The top member of a panelled cupboard door, 30 mm thick, joins two stiles and holds the panel's upper edge loosely. Measure across from midway between the stiles, and up from the panel's visible top corner at the left. Shoulders are at ±190 mm. Mortises 8 mm wide and 25 mm deep, 13 mm behind the face, have the centres of their round ends at 75–145 and 187–213 on the left and 20–90 on the right. Peg holes 8 mm wide cross them 11 mm beyond the shoulders, at heights 90 and 130 on the left and 35 and 75 on the right. The panel's edge is 7.5 mm thick and starts 13.25 mm behind the face. The stiles' 24 mm mouldings end at ±166 mm, at height 0 on the left and −30.5 on the right. The visible lower edge should be a lively scroll. The top must lap the frame's opening by 12 mm. That opening is level at 121 mm as far as 58 mm right of the middle, then rises leftwards through radii of 242 mm (40°) and 428 mm. Leaning puts 122 N·m on the door. Wood moves 1.1% a year; 40 are needed.

The rail is much deeper on the left, about 226 mm at the shoulder against 140 mm on the right, because its top follows the arch. Gluing that whole depth to an upright stile would strain the joint. Only a 70 mm tenon is glued and pegged at each end, and it moves 0.8 mm. On the left, a 26 mm dry stub keeps the faces flush higher up.

It is pine, routed from both faces. The scroll rises 56 mm above the datum and drops to 30.5 mm below it at the right. Its arcs are 38 mm in radius or larger, and its inside corners are eased to 3.5 mm for the cutter. The moulding follows the scroll and mitres into the stiles. In the scroll's notch the cutter leaves the moulding round, and its sharp mitre is carved out with a chisel.

Behind it, an 8 mm groove has a smoother floor without corners, which the panel's edge can follow. Along the top, a 12 mm thick lip laps the frame. The wood behind it stands 2.5 mm clear of the opening.

CAD program (FreeCAD, mm):

```python
"""Right top rail."""

from math import copysign, cos, radians, sin

import FreeCAD as App
import Part
from FreeCAD import Vector

THICK = 30
OPENING = 460
DOOR_EDGE, DOOR_BOTTOM, DOOR_TOP = 472, 262, 1708
LIP = 12
GAP = 2.5
FIT = 0.2
LAP = DOOR_EDGE - OPENING
DOOR_MID, SIGHT, BAND = 232, 166, 24  # middle of the panels, half their visible width, width of their moulding
SHOULDER = SIGHT + BAND
LEVEL = 1575  # height at which the upper panel's top border starts
GROOVE = 12
GROOVE_FRONT = 13
CORNER_R = 3.5  # inside corners of routed outlines
DOOR_ARCH = [(230, 40), (440, -20), (30, -40), (440, -20), (230, 40)]
SCROLL = [15, (0, 80), (68, -145), (58, 100), (0, -85), 17, (0, 100), (38, -96), (44, 46)]
SCROLL_GROOVE = [19, (15, 66), (80, -131), (46, 75), 57, (50, -56), (32, 46)]
PANEL_MOULD = [("flat", 5), ("round", 4), ("flat", 5), ("cove", 3), ("flat", 7), ("step", 2)]
EDGE_MOULD = [("round", 6), ("flat", 6), ("step", 2)]
MORTISE = 8
TENON = 24
PEG_D, PEG_IN, PEG_PITCH = 8, 11, 40
GLUED, STUB = 70, 26  # no glued tenon is wider; further out a wide rail has dry stubs, which keep the faces flush and let it move
MEETING_TENONS = [(1650, 1650 + GLUED), (1762, 1762 + STUB)]
HINGE_TENONS = [(1595, 1595 + GLUED)]


def direction(angle):
    return Vector(cos(radians(angle)), sin(radians(angle)), 0)


def start_point(edge):
    return edge.firstVertex().Point


def end_point(edge):
    return edge.lastVertex().Point


def trace(start, moves, end_x=None, shift=0):
    """The edges of a curve that sets out along +x and runs on straight to end_x; shift moves a smooth one to its left."""
    point, heading, edges = Vector(start[0], start[1] + shift, 0), 0, []
    for move in moves:
        radius, turn = move if isinstance(move, tuple) else (None, 0)
        if radius is None:
            edges.append(Part.makeLine(point, point + direction(heading) * move))
        elif radius:
            diameter = 2 * (radius - copysign(1, turn) * shift)
            middle = point + direction(heading + turn / 4) * (diameter * sin(radians(abs(turn) / 4)))
            end = point + direction(heading + turn / 2) * (diameter * sin(radians(abs(turn) / 2)))
            edges.append(Part.Arc(point, middle, end).toShape())
        point, heading = end_point(edges[-1]), heading + turn
    return edges if end_x is None else [*edges, Part.makeLine(point, Vector(end_x, point.y, 0))]


def arch(arcs, level, half, shift=0):
    """A central arch with level ends, from left to right."""
    span = end_point(trace((0, 0), arcs)[-1]).x
    return trace((-half, level), [half - span / 2, *arcs], half, shift)


def area(edges, *corners):
    """A closed outline, ready to extrude: a curve, then straights through the corners back to its start."""
    points = [end_point(edges[-1]), *corners, start_point(edges[0])]
    sides = [Part.makeLine(a, b) for a, b in zip(points, points[1:])]
    return Part.Face(Part.Wire([*edges, *sides]))


def inside_corners(path, hand):
    """(point, way in, way out) where the path turns away from the wood, which lies to its left if hand is 1."""
    corners = [
        (end_point(a), a.tangentAt(a.LastParameter), b.tangentAt(b.FirstParameter)) for a, b in zip(path, path[1:])
    ]
    return [corner for corner in corners if hand * corner[1].cross(corner[2]).z < -0.1]


def section(point, way, mould, hand):
    """What a moulding removes, drawn across the path; x is the distance from the edge."""
    across = Vector(-way.y, way.x, 0) * hand

    def at(x, z):
        return point + across * x + Vector(0, 0, z)

    x, z = 0, -sum(size for kind, size in mould if kind != "flat")
    edges = [Part.makeLine(at(-5, 1), at(-5, z)), Part.makeLine(at(-5, z), at(x, z))]
    for kind, size in mould:
        start = at(x, z)
        x += size * (kind != "step")
        z += size * (kind != "flat")
        if kind in ("flat", "step"):
            edges.append(Part.makeLine(start, at(x, z)))
        else:
            c = size * sin(radians(45))
            middle = at(x - c, z - size + c) if kind == "round" else at(x - size + c, z - c)
            edges.append(Part.Arc(start, middle, at(x, z)).toShape())
    edges += [Part.makeLine(at(x, z), at(x, 1)), Part.makeLine(at(x, 1), at(-5, 1))]
    return Part.Wire(edges)


def cut_moulding(body, path, mould, hand):
    """Runs a moulding along the path, and mitres its inside corners."""
    for edge in path:
        profile = section(start_point(edge), edge.tangentAt(edge.FirstParameter), mould, hand)
        body = body.cut(Part.Wire([edge]).makePipeShell([profile], True, False))
    reach = 2 * sum(size for kind, size in mould if kind != "step")
    for point, way_in, way_out in inside_corners(path, hand):
        mitre = Part.Face(section(point, way_in, mould, hand)).extrude(way_in * reach)
        body = body.cut(mitre.common(Part.Face(section(point, way_out, mould, hand)).extrude(way_out * -reach)))
    return body


def pegs(spans):
    """Heights of the pegs: two in a glued tenon, none in a stub."""
    return [(a + b) / 2 + k * PEG_PITCH / 2 for a, b in spans if b - a > STUB for k in (-1, 1)]


def add_tenons(body, x, spans):
    """Tenons that stand out from the shoulder at x."""
    out = copysign(1, x)
    z = -GROOVE_FRONT - FIT / 2
    for a, b in spans:
        low, high = a - LEVEL, b - LEVEL
        # reliefs for the cutter
        low_relief = Part.Arc(
            Vector(x, low, z),
            Vector(x + out * CORNER_R, low + CORNER_R, z),
            Vector(x + out * 2 * CORNER_R, low, z),
        ).toShape()
        high_relief = Part.Arc(
            Vector(x + out * 2 * CORNER_R, high, z),
            Vector(x + out * CORNER_R, high - CORNER_R, z),
            Vector(x, high, z),
        ).toShape()
        end = Part.makePolygon([
            Vector(x + out * 2 * CORNER_R, low, z),
            Vector(x + out * TENON, low, z),
            Vector(x + out * TENON, high, z),
            Vector(x + out * 2 * CORNER_R, high, z),
        ])
        root = Part.makeLine(Vector(x, high, z), Vector(x, low, z))
        outline = Part.Wire([low_relief, *end.Edges, high_relief, root])
        body = body.fuse(Part.Face(outline).extrude(Vector(0, 0, FIT - MORTISE)))
    for y in pegs(spans):
        body = body.cut(Part.makeCylinder(PEG_D / 2, THICK, Vector(x + out * PEG_IN, y - LEVEL, -THICK)))
    return body


def door_outline(inset=0):
    """Round the pair of doors, clockwise."""
    half, bottom = DOOR_EDGE - inset, DOOR_BOTTOM + inset
    return arch(DOOR_ARCH, DOOR_TOP, half, -inset), Vector(half, bottom, 0), Vector(-half, bottom, 0)


def door_slab():
    """Both doors as one, with the lip moulded along the top; the rail is trimmed to it."""
    lip = area(*door_outline()).extrude(Vector(0, 0, -LIP))
    lip = cut_moulding(lip, door_outline()[0], EDGE_MOULD, -1)
    inner = area(*door_outline(LAP + GAP)).extrude(Vector(0, 0, LIP - THICK))  # what enters the frame
    return lip.fuse(inner.translated(Vector(0, 0, -LIP)))


def top_rail():
    # Outline, with the scrolled border below and mitres at its ends
    border = trace((-SIGHT, 0), SCROLL, SIGHT)
    left = start_point(border[0]) + Vector(-BAND, BAND, 0)
    right = end_point(border[-1]) + Vector(BAND, BAND, 0)
    up = Vector(0, 2 * SIGHT, 0)
    rail = area(border, right, right + up, left + up, left).extrude(Vector(0, 0, -THICK))
    notches = [point for point, _, _ in inside_corners(border, 1)]
    rounded = []
    for point in [left, right, *notches]:
        middle = point + Vector(0, 0, -THICK / 2)
        rounded.append(min(rail.Edges, key=lambda edge: (edge.CenterOfMass - middle).Length))
    rail = rail.makeFillet(CORNER_R, rounded)

    rail = rail.common(door_slab().translated(Vector(-DOOR_MID, -LEVEL, 0)))

    # Moulding and panel groove
    path = trace((-SHOULDER, 0), [SCROLL[0] + BAND, *SCROLL[1:]], SHOULDER)
    rail = cut_moulding(rail, path, PANEL_MOULD, 1)
    floor = trace((-SHOULDER, GROOVE), SCROLL_GROOVE, SHOULDER)
    away = Vector(0, -2 * BAND, 0)
    groove = area(floor, end_point(floor[-1]) + away, start_point(floor[0]) + away * 2).extrude(Vector(0, 0, -MORTISE))
    rail = rail.cut(groove.translated(Vector(0, 0, -GROOVE_FRONT)))

    rail = add_tenons(rail, -SHOULDER, MEETING_TENONS)
    return add_tenons(rail, SHOULDER, HINGE_TENONS).removeSplitter()


result = top_rail()
Part.show(result)
```
